Two of these plates stand 26 mm apart, face to face, between the legs of a driverless forklift. They join the legs and hold the foot of the lift cylinder, which pushes down with up to 15 kN, shared by both. Taking the truck's middle and the underside of the legs as datum: the legs' inner faces are at ±207.5 mm and the legs are 50 mm high; the cylinder's 20 mm pin lies on the middle, 80 mm up. The cylinder's 50 mm barrel, wider than the gap, starts 24 mm above the pin. The lowered carriage comes to rest on the plates at a height of 50 mm, on two 20 mm wide feet at ±188.5 mm. The floor is 25 mm below the datum, and nothing may hang lower than the legs. The yearly need is 300.

The plate is a beam across the legs with a hump for the pin. I laser-cut it from 15 mm S355. At the ends it is 50 mm high, level with the legs, so it welds along their full height and gives the carriage a flat seat outside ±164 mm.

Towards the middle it rises to 102 mm. That is nearly as high as it can go: the top is 22 mm above the pin, and the barrel starts at 24.

Each plate takes 7.5 kN at mid-span. As a simple beam that is 7.5 kN × 415 mm / 4 = 0.78 kN m, which gives about 45 MPa at the section through the pin hole. The pin presses on the hole with 7,500/(15 × 20) = 25 MPa.

Welding moves the plates, so the hole is reamed through both together afterwards. Cut at the finished 20 mm, it would leave the reamer nothing to cut: the laser cuts it at 18 mm, as in the model, and it is then drilled out and reamed to 20 mm.

The model, in build123d:

```python
"""Foot plate. x runs across from the truck's middle, y up from the floor: the underside of the legs is at y = 25."""

import math
from build123d import *

EDGE_BREAK = 0.25  # chamfer on all square outside edges
BASE_Z = 75
FORK_SPAN = 685
FORK_W = 170
FORK_Y = (FORK_SPAN - FORK_W) / 2
LEG_W = 100
LEG_H = 50
LEG_Z = BASE_Z - LEG_H
RAM_FOOT_Z = 105
PIN_D = 20  # the finished hole, reamed through both plates after welding
REAM_STOCK = 2  # left on the hole's diameter by the laser
LUG_T = 15
CUT = Mode.SUBTRACT


def holes(d, points):
    with Locations(*points):
        Circle(d / 2, mode=CUT)


def shape(*corners):
    """A face through corners (x, y) or (x, y, radius)."""
    edges, ends = [], []
    for before, here, after in zip(corners[-1:] + corners[:-1], corners, corners[1:] + corners[:1]):
        p = Vector(*here[:2])
        a, b = (Vector(*before[:2]) - p).normalized(), (Vector(*after[:2]) - p).normalized()
        radius, half = here[2] if len(here) > 2 else 0, math.radians(a.get_angle(b)) / 2
        ends.append((p + a * (radius / math.tan(half)), p + b * (radius / math.tan(half))))
        if radius:
            edges.append(Edge.make_three_point_arc(ends[-1][0], p + (a + b).normalized() * (radius / math.sin(half) - radius), ends[-1][1]))
    edges += [Edge.make_line(p[1], q[0]) for p, q in zip(ends, ends[1:] + ends[:1]) if (p[1] - q[0]).length > 1e-6]
    face = Face(Wire(edges))
    return face if face.normal_at().Z > 0 else -face


def break_edges(part, size):
    """Chamfers the square outside edges of a cut piece."""
    if not size:
        return
    normals = {}
    for face in part.faces():
        for edge in face.edges().filter_by(lambda e: not e.is_closed):
            normals.setdefault(edge, []).append(face.normal_at(edge @ 0.5))
    chamfer([edge for edge, n in normals.items() if n[0].get_angle(n[-1]) > 75 and not part.is_inside(edge @ 0.5 + (n[0] - n[-1]) * 0.05)], size)


edge = EDGE_BREAK

half = FORK_Y - LEG_W / 2
with BuildPart() as plate:
    with BuildSketch():
        add(shape((-half, LEG_Z), (half, LEG_Z), (half, BASE_Z), (160, BASE_Z, 20), (30, RAM_FOOT_Z + 22, 30), (-30, RAM_FOOT_Z + 22, 30), (-160, BASE_Z, 20), (-half, BASE_Z)))
        holes(PIN_D - REAM_STOCK, [(0, RAM_FOOT_Z)])
    extrude(amount=LUG_T)
    break_edges(plate.part, edge)

result = plate.part
```
